A drone's folding arm needs a fixed half for its hinge, bolted to the frame. From the centre of the seat, x runs along the open arm and y the way it folds. The frame offers four M6 threads at ±14 mm both ways round a 24 mm reamed bore. The arm ends in a 56 mm sleeve with a tongue 45.8 mm thick, whose flat back lies at y −23.5. It swings up to 98° on a 10 mm pin at x 32, y 14, in flanged bushes of 12 mm outside diameter. A threaded collar on the sleeve, with a 10° internal cone 64 mm wide at its mouth, must draw the open arm tight from x 70 outward. The rotor lifts 287 N. On the four side arms it sits 770 mm beyond the pin, which leans 14° forward from upright, while the rotor itself leans 4° back on the front arms and 4° forward on the rear ones, so that the lift tends to fold the front arms and to open the rear ones; on the nose and tail arms, which fold straight down, it sits 488 mm beyond the pin. Leads with an 18 mm plug pass through the middle. It works outdoors among fertiliser; 2,400 are needed a year.

On a side arm the rotor puts 287 × 0.77 = 221 N·m on the fold. The lift stands 14 + 4 = 18° off the pin on the front arms, and 14 − 4 = 10° off on the rear ones. Up to 221 × cos 10° = 218 N·m tilts the pin; the bushes, 52 mm apart, pass it to the cheeks with 4.2 kN each, or 70 MPa, which PTFE on bronze bears. The other part turns the arm about the pin: 221 × sin 18° = 68 N·m on the front arms, where the collar holds it, and 221 × sin 10° = 38 N·m on the rear ones, where the stop does. On the nose and tail arms 287 × 0.488 = 140 N·m presses the arm on its stop. The open arm therefore needs a firm stop and a clamp well away from the pin.

I mill a fork from 6061-T6, turn its spigot and cone, and anodise it. The base is 16 mm thick, with the M6 heads sunk 6.5 mm so that the tongue clears them. The cheeks are 6 mm thick and 46 mm apart, which leaves the tongue 0.2 mm of play and gives each bush 6 mm of seat.

The wall behind the tongue is the stop for the open arm. It runs on into a lip 30 mm wide that ends in a 10° cone, 11 mm long. The collar pulls this cone and the sleeve together. The cone does not surely lock itself: that takes a friction of tan 10° = 0.18, and wet or greasy anodising may give less. The collar's thread keeps it tight, as its 3 mm pitch climbs only 1°. A loosened collar still keeps the arm from folding for three turns, or 9 mm; after that, the arm's swing through the play draws it off the last 2 mm of the cone. Each turn gives the cone 0.5 mm of play, so it must be tight before flight. The 20 mm duct passes the 18 mm plug, and its mouth is flared by 2 mm so that leads bend over no sharp edge.

The part in FreeCAD (millimetres):

```python
"""Hinge root. A fork. Its back wall is the stop for the open arm, and ends in a conical lip that the collar draws tight."""

import FreeCAD as App
import Part
from FreeCAD import Vector
from math import radians, sin, tan

PIN_X = 32
PIN_Y = 14
BUSH_D = 12
ROOT_H, ROOT_BASE, ROOT_OPEN, ROOT_R, FORK_GAP, FORK_BACK, FORK_R = 58, 16, 27, 13, 46, 23.5, 8.5
ROOT_SCREW = 14
ROOT_SINK = 6.5
ROOT_SINK_D = 11
PILOT_FIT = 23.94
PILOT_L = 3
ROOT_DUCT = 20
LIP_R, LIP_W, LIP_START, CONE_X, CONE_L, CONE_ANGLE = 32, 30, 64, 70, 11, 10  # the collar's rim stays round the cone until its last turn, and so keeps the arm from folding
CONE_R = LIP_R - CONE_L * tan(radians(CONE_ANGLE))
ROOT_FLARE = 2
X = Vector(1, 0, 0)
Y = Vector(0, 1, 0)
Z = Vector(0, 0, 1)
CORNERS = [(1, -1), (1, 1), (-1, 1), (-1, -1)]
CLEAR = {3: 3.4, 4: 4.5, 5: 5.5, 6: 6.6, 8: 9, 12: 12.5, 20: 20.5}


def outline(points, origin, x_dir, y_dir, r=0):
    """A polygon whose corners (x, y) or (x, y, radius) are rounded."""
    corners = [origin + x_dir * p[0] + y_dir * p[1] for p in points]
    joins = []
    for i, p in enumerate(points):
        corner = corners[i]
        radius = p[2] if len(p) > 2 else r
        if not radius:
            joins.append((corner, corner, None))
            continue
        back = (corners[i - 1] - corner).normalize()
        ahead = (corners[(i + 1) % len(corners)] - corner).normalize()
        half = back.getAngle(ahead) / 2
        start = corner + back * (radius / tan(half))
        stop = corner + ahead * (radius / tan(half))
        middle = corner + (back + ahead).normalize() * (radius / sin(half) - radius)
        joins.append((start, stop, Part.Arc(start, middle, stop).toShape()))
    edges = []
    for i, (start, stop, arc) in enumerate(joins):
        edges.append(Part.LineSegment(joins[i - 1][1], start).toShape())
        if arc:
            edges.append(arc)
    return Part.Face(Part.Wire(edges))


def root_section():
    points = [(-LIP_R, -ROOT_H / 2), (ROOT_OPEN, -ROOT_H / 2, 5), (ROOT_OPEN, ROOT_H / 2, 5), (-LIP_R, ROOT_H / 2)]
    return outline(points, Vector(0, 0, 0), Y, Z, ROOT_R)


def fork_gap():
    points = [(-FORK_BACK, -FORK_GAP / 2, FORK_R), (2 * ROOT_OPEN, -FORK_GAP / 2), (2 * ROOT_OPEN, FORK_GAP / 2), (-FORK_BACK, FORK_GAP / 2, FORK_R)]
    return outline(points, Vector(ROOT_BASE, 0, 0), Y, Z)


def lip():
    body = Part.makeCylinder(LIP_R, CONE_X - LIP_START, Vector(LIP_START, 0, 0), X)
    body = body.fuse(Part.makeCone(LIP_R, CONE_R, CONE_L, Vector(CONE_X, 0, 0), X))
    width = Part.makeBox(end - LIP_START + 2, LIP_R + 1 - FORK_BACK, LIP_W, Vector(LIP_START - 1, -LIP_R - 1, -LIP_W / 2))
    return body.common(width)


def cheek_relief(past=1):
    end, out = CONE_X + CONE_L + past, ROOT_OPEN + past
    points = [(-past, out), (-past, ROOT_OPEN), (PIN_X + 11, ROOT_OPEN, ROOT_OPEN - PIN_Y), (LIP_START - 3, -FORK_BACK, FORK_R), (end, -FORK_BACK), (end, out)]
    return outline(points, Vector(0, 0, -ROOT_H / 2), X, Y)


end, pilot = CONE_X + CONE_L, PILOT_FIT / 2
root = root_section().extrude(X * LIP_START)
root = root.fuse(lip()).removeSplitter()
root = root.cut(fork_gap().extrude(X * end))
root = root.cut(cheek_relief().extrude(Z * ROOT_H)).removeSplitter()

spigot = Part.makeCone(pilot - 0.5, pilot, 0.5, Vector(-PILOT_L, 0, 0), X)
spigot = spigot.fuse(Part.makeCylinder(pilot, PILOT_L - 0.5, Vector(0.5 - PILOT_L, 0, 0), X))
root = root.fuse(spigot).removeSplitter()

for i, k in CORNERS:
    y, z = i * ROOT_SCREW, k * ROOT_SCREW
    root = root.cut(Part.makeCylinder(ROOT_SINK_D / 2, ROOT_SINK, Vector(ROOT_BASE, y, z), -X))
    root = root.cut(Part.makeCylinder(CLEAR[6] / 2, ROOT_BASE + 2, Vector(-1, y, z), X))

root = root.cut(Part.makeCylinder(ROOT_DUCT / 2, ROOT_BASE + PILOT_L + 2, Vector(-PILOT_L - 1, 0, 0), X))
root = root.cut(Part.makeCylinder(BUSH_D / 2, ROOT_H + 2, Vector(PIN_X, PIN_Y, -ROOT_H / 2 - 1), Z))
root = root.cut(Part.makeCone(ROOT_DUCT / 2, ROOT_DUCT / 2 + ROOT_FLARE, ROOT_FLARE, Vector(ROOT_BASE - ROOT_FLARE, 0, 0), X))

result = root.removeSplitter()
Part.show(result)
```
